Air from the transom must not reach a boat's propeller intake. The propeller's round duct sits in a tunnel in the hull's bottom, and a baffle on the duct nearly closes the tunnel. Design the seal for the gap that is left.

Measure from the duct's axis. The duct is 84 mm across. The tunnel's roof lies 46 mm above the axis. Its sides stand 45.7 mm out at the hull's bottom, which is 5 mm above the axis here, and lean in to 43.6 mm at the roof. The roof's corners have a radius of 20 mm and the lower lips 7 mm. The baffle stays 1 mm clear of these walls. Astern of it, 21 mm of the duct's length is free. Two flat wings on the duct, 4 mm thick, lie under the hull's bottom and the tunnel's lips; they start 10 mm astern of the baffle and run forward.

The duct is pushed straight up into place and comes down again for service. The seal must go with it. The formed walls vary a little. Always wet, sometimes salt. 200 a year.

Roof and sides stand only about 4 mm from the duct, but the formed tunnel varies, so the seal has to be soft. It is closed-cell foam, which doesn't soak up water, cut flat on a laser without a tool.

The shape is an arch round the duct, drawn 1.6 mm larger than the tunnel. At the roof 5.6 mm of foam is squeezed into 4 mm, a little under 30%. In the roof's corners the band is wider and the same 1.6 mm squeezes it less. The arch stops at the hull's bottom and is 97 mm wide at most there, so it doesn't run out along the rounded lips.

It is 10 mm thick, which gives it a broad face on the walls and uses about half the free length. Glued to duct and baffle, it goes up and comes down with them.

The part in CadQuery (millimetres):

```python
"""Tunnel seal. Drawn free, sunk into the tunnel's walls.

The origin is on the duct's axis, y points up and z forward to the baffle. Constants named _Z are heights in the boat, where the axis lies at 44.
"""

import math
import cadquery as cq

STERN_X = 41
DRAFT = 3  # degrees by which the tunnel's sides lean in
BOTTOM_Z = 38
TRANSOM_Z = 51
RUN_X = 262
TUNNEL_HALF = 46
TUNNEL_R = 20
TUNNEL_LIP_R = 7
ROOF_Z = 90
THRUSTER_Z = 44
DUCT_R = 42
LIP_END = TUNNEL_HALF + TUNNEL_LIP_R + 3
BAFFLE_AT = 66
TUNNEL_SEAL = (10, 1.6)


def cos(degrees):
    return math.cos(math.radians(degrees))


def tan(degrees):
    return math.tan(math.radians(degrees))


RUN_SLOPE = math.degrees(math.atan((TRANSOM_Z - BOTTOM_Z) / (RUN_X - STERN_X + 10)))


def run_y(at):
    return BOTTOM_Z - THRUSTER_Z + (RUN_X - at) * tan(RUN_SLOPE)


thick, squeeze = TUNNEL_SEAL
sill = run_y(BAFFLE_AT)
lip = sill + squeeze
roof = ROOF_Z - THRUSTER_Z + squeeze
half = TUNNEL_HALF + squeeze / cos(DRAFT)

# The tunnel's section at the baffle, with its two lips, drawn out by squeeze
port = [
    (LIP_END, sill),
    (LIP_END, lip),
    (half - lip * tan(DRAFT), lip),
    (half - roof * tan(DRAFT), roof),
]
section = cq.Workplane("XY").polyline([*port, *[(-x, y) for x, y in port[::-1]]]).close().extrude(thick)
section = (
    section.edges("|Z")
    .filter(lambda e: abs(e.Center().x) < TUNNEL_HALF + TUNNEL_LIP_R and e.Center().y < roof - 1)
    .fillet(TUNNEL_LIP_R - squeeze)
)
section = section.edges("|Z and >Y").fillet(TUNNEL_R + squeeze)

bounds = (
    cq.Workplane("XY", origin=(0, sill, 0))
    .box(2 * TUNNEL_HALF + 5, ROOF_Z, thick, centered=(True, False, False))
)
duct = cq.Workplane("XY").circle(DUCT_R).extrude(thick)

result = section.intersect(bounds).cut(duct)
```
